Wheel body for a classroom robot car, carrying a stretched-on rubber tyre. Measure from the wheel's middle plane, plus outward, in mm.

- The drive shaft is a 5.4 round with flats 3.7 apart. It reaches from -17.5 to -9 and has 0.6 degrees of draft. The wheel is pushed on by hand and pulled off for repairs.
- The gearbox wall is at -18.2. Two screw heads end at -13.3, at radii up to 25.
- The tyre's beads are 47.6 across before stretching, with outer faces 22 apart. It must not creep off sideways.
- Torque up to 64 N mm. The floor pushes with 3.6 N upward and 2.9 N sideways, 33 from the axis.
- The mould may have two side slides.
- Low weight and a good-looking outer face.
- 80,000 a year.

I mould the rim in ABS, tough enough for knocks against walls and easy to colour. The tyre's seat is 48.6 mm across and 22 wide, between flanges of 51 mm. It stretches the beads by 2%, and the flanges stop them sideways. This groove is the only undercut, and the two slides form it.

The barrel ends at -12.3, 1 mm clear of the screw heads. Only the slim hub, 8 mm across, goes on to -17.5 to meet the shaft. Its socket is 8.5 mm deep, with a crush rib on each flat for grip. At full torque the flats see about 3 MPa. Past the shaft the hub is cored from the front, and bending there is 123 / 42 = 2.9 MPa.

Five spokes join hub and barrel. They are hollow behind, with a face of 1.4 mm and sides of 1.2 mm, which saves weight and avoids sink marks on the spokes.

The cap in the middle of the face needs the front core for the same reason. With a 3.2 mm core from behind, the cap would be 3.6 mm thick round it and show a sink mark. The front core is 6.4 mm across at the cap's top and goes down to -7.6, with 0.6 degrees of draft. That leaves walls of 1.2 to 2.1 mm round it, and a floor of 1.4 mm between it and the shaft's socket.

The part in CadQuery (millimetres):

```python
"""Rim."""

from math import cos, pi, radians, sin, tan
import cadquery as cq

HALF_TRACK = 64.5
DRAFT = 0.6
DRIVE_Y = 37
SHAFT_D = 5.4
SHAFT_FLATS = 3.7
SHAFT_HALF = 18.5
SHAFT_SHOULDER = 10
SNUG, BITE = 0.02, 0.2  # interference of plain seats, and what the crush ribs add to it
CRUSH_RIB_W = 0.8
RIM_R, RIM_SEAT_R, RIM_HALF, RIM_FLANGE, RIM_BORE_R = 25.5, 24.3, 12.3, 1.3, 23
SPOKES, SPOKE_TIP, WINDOW_R, WINDOW_APEX, WINDOW_FILLET = 5, 4.8, 22, 9, 4.4
FACE_HUB, FACE_RIM, FACE_BACK, FACE_WALL = 11.6, 9.8, 4, 1.4
DISH_R, DISH_FLOOR, CAP_R, CAP_TOP = 9.2, 7.6, 5, 10.4
HUB_R, HUB_BORE = 4, 6.4
HUB_END = DRIVE_Y + SHAFT_SHOULDER - HALF_TRACK


def polar(r, angle):
    return r * cos(angle), r * sin(angle)


def double_d(diameter, flats):
    return cq.Sketch().circle(diameter / 2).rect(flats, 2 * diameter, mode="i")


def shaft_socket(less):
    """Socket for the TT shaft, with a crush rib on each flat."""
    flat = (SHAFT_FLATS - less) / 2
    socket = double_d(SHAFT_D - less, 2 * flat)
    for side in (1, -1):
        base, tip = side * flat, side * (flat - BITE / 2)
        socket = socket.polygon(
            [(base, -CRUSH_RIB_W / 2), (base, CRUSH_RIB_W / 2), (tip, CRUSH_RIB_W / 4), (tip, -CRUSH_RIB_W / 4), (base, -CRUSH_RIB_W / 2)],
            mode="s",
        )
    return socket


def level(z):
    return cq.Workplane("XY", origin=(0, 0, z))


def revolved(points):
    return cq.Workplane("XZ").polyline(points).close().revolve(360, (0, 0, 0), (0, 1, 0))


def spoke_window(grow=0.0):
    """The opening between two spokes, about +x."""
    corner = polar(WINDOW_R, pi / SPOKES - SPOKE_TIP / 2 / WINDOW_R)
    outline = (
        cq.Workplane("XY")
        .moveTo(corner[0], -corner[1])
        .threePointArc((WINDOW_R, 0), corner)
        .lineTo(WINDOW_APEX, 0)
        .close()
    )
    window = (
        cq.Sketch()
        .face(outline.val())
        .vertices("<X")
        .fillet(WINDOW_FILLET)
        .reset()
        .vertices("<Y or >Y")
        .fillet(0.8)
        .reset()
    )
    wire = cq.Workplane("XY").add(window.wires().val()).toPending()
    return wire.offset2D(grow) if grow else wire


def rim_windows(grow=0.0):
    window = spoke_window(grow).extrude(RIM_HALF - FACE_BACK, taper=-2).translate((0, 0, FACE_BACK)).val()
    return (
        cq.Workplane("XY")
        .polarArray(0, 180 / SPOKES, 360, SPOKES)
        .eachpoint(lambda loc: window.moved(loc))
        .combine()
    )


def rim_face():
    """The barrel with its two flanges, and the dished face."""
    seat = RIM_HALF - RIM_FLANGE
    section = (
        cq.Sketch()
        .polygon([
            (0, FACE_BACK), (RIM_BORE_R - 0.3, FACE_BACK), (RIM_BORE_R, 1 - RIM_HALF), (RIM_BORE_R + 1, -RIM_HALF), (RIM_R, -RIM_HALF), (RIM_R, -seat), (RIM_SEAT_R, -seat),
            (RIM_SEAT_R, seat), (RIM_R, seat), (RIM_R, RIM_HALF), (RIM_BORE_R + 0.3, RIM_HALF), (RIM_BORE_R + 0.1, FACE_RIM), (WINDOW_R - 1, FACE_RIM),
            (DISH_R + 3, FACE_HUB), (DISH_R, FACE_HUB), (DISH_R - 1.6, DISH_FLOOR), (CAP_R + 0.3, DISH_FLOOR), (CAP_R, CAP_TOP), (0, CAP_TOP), (0, FACE_BACK),
        ])
        .vertices(cq.selectors.BoxSelector((1, CAP_TOP - 0.1, -1), (DISH_R + 1, RIM_HALF, 1)))
        .fillet(0.8)
        .reset()
        .vertices(">Y")
        .fillet(0.3)
        .reset()
    )
    return cq.Workplane("XZ").placeSketch(section).revolve(360, (0, 0, 0), (0, 1, 0))


lean, socket_floor = tan(radians(1)), HUB_END + SHAFT_HALF - SHAFT_SHOULDER

# the spokes are hollow behind
hollow = revolved([
    (0, FACE_BACK), (WINDOW_R + 0.3, FACE_BACK), (WINDOW_R + 0.2, FACE_RIM - FACE_WALL), (WINDOW_R - 1, FACE_RIM - FACE_WALL), (DISH_R + 3, FACE_HUB - FACE_WALL),
    (DISH_R + 1, FACE_HUB - FACE_WALL), (DISH_R - 0.6, DISH_FLOOR - FACE_WALL), (0, DISH_FLOOR - FACE_WALL),
]).cut(rim_windows(FACE_WALL - 0.2))
rim = rim_face().cut(hollow).cut(rim_windows())

# hub with the socket for the TT shaft
hub = revolved([(0, HUB_END), (HUB_R, HUB_END), (HUB_R + (DISH_FLOOR - HUB_END) * lean, DISH_FLOOR), (0, DISH_FLOOR)])
rim = (
    rim.union(hub)
    .cut(level(HUB_END).placeSketch(shaft_socket(SNUG)).extrude(socket_floor - HUB_END, taper=DRAFT))
    .cut(level(HUB_END).placeSketch(double_d(SHAFT_D + 0.8, SHAFT_FLATS + 0.8)).extrude(0.7, taper=45))
)

# cored from the front, so that the cap doesn't sink
core = (
    level(CAP_TOP)
    .workplane(invert=True)
    .circle(HUB_BORE / 2)
    .extrude(CAP_TOP - socket_floor - FACE_WALL, taper=DRAFT)
)
rim = rim.cut(core)

result = rim
```
